Water that runs down an open sleeve in a robot's cover must not reach the belt drive beneath. The sleeve's lower end is 52.6 mm outside and 48.3 mm inside; 5 mm under it turns the flat top face of an aluminium pulley, smooth between 46 and 54 mm diameter, at up to 3,333 rpm in short bursts. The cover is lowered on and lifted off from above, so the seal has to come and go with it, on 600 robots a year at 0 to 45 °C.

A face seal suits this better than one on a shaft: it needs no exact centring, so the cover can simply be lowered until the lip touches. I mould it in NBR, which stands grease and is soft enough for the lip to strip off the core.

A band 6 mm high with a 52 mm bore stretches over the 52.6 mm sleeve and grips it without glue. A small shoulder, 1.2 mm thick, meets the sleeve's end and sets the height. From there a lip that thins from 1.3 mm at its root to 0.85 mm at its tip slopes down and inward to 49 mm diameter, inside the smooth part of the pulley's face. Free, it reaches 6 mm below the sleeve, so it bends by 1 mm when fitted. Because it points inward, water standing in the sleeve presses it down harder.

At 3,333 rpm the lip rubs at 8.6 m/s, which is fast for NBR. It runs greased and lightly loaded, and its life has to be tested.

The model, in CadQuery:

```python
"""Sleeve seal. Stretched on the lower end of the cover's sleeve, which is z = 0. Its greased lip points inward, so that water in the sleeve presses it on the screw pulley."""

import cadquery as cq

LEAD_IN = 0.5
SLEEVE_UNDER = 352
SLEEVE_END_D, LIP_BAND, LIP_WALL, LIP_SHOULDER, LIP_TIP_D, LIP_T, LIP_BENT, LIP_GRIP = 52.6, 6, 2.7, 1.2, 49, 0.9, 1, 0.3  # the seal on its lower end
SCREW_NUT_Z = 285
SCREW_NUT_L = 48
SCREW_FACE = (1.5, 14)


def half_section(*points):
    """A closed outline of (radius, height) points, to be revolved about z."""
    return cq.Workplane("XZ").polyline(points).close()


bore, outside, tip = SLEEVE_END_D / 2 - LIP_GRIP, SLEEVE_END_D / 2 + LIP_WALL, LIP_TIP_D / 2
low = SCREW_NUT_Z + SCREW_NUT_L + SCREW_FACE[1] - LIP_BENT - SLEEVE_UNDER
root, step = outside - 1.5 * LIP_T, -LIP_SHOULDER
seal = half_section(
    (bore, 0), (bore, LIP_BAND - LEAD_IN), (bore + LEAD_IN, LIP_BAND), (outside, LIP_BAND), (outside, step - LIP_T), (tip + LIP_T / 2, low),
    (tip - LIP_T / 3, low + LIP_T / 2), (root, step - LIP_T / 2), (root, step), (tip + LIP_T, step), (tip + LIP_T, 0),
).revolve(360, (0, 0, 0), (0, 1, 0))

result = seal
```
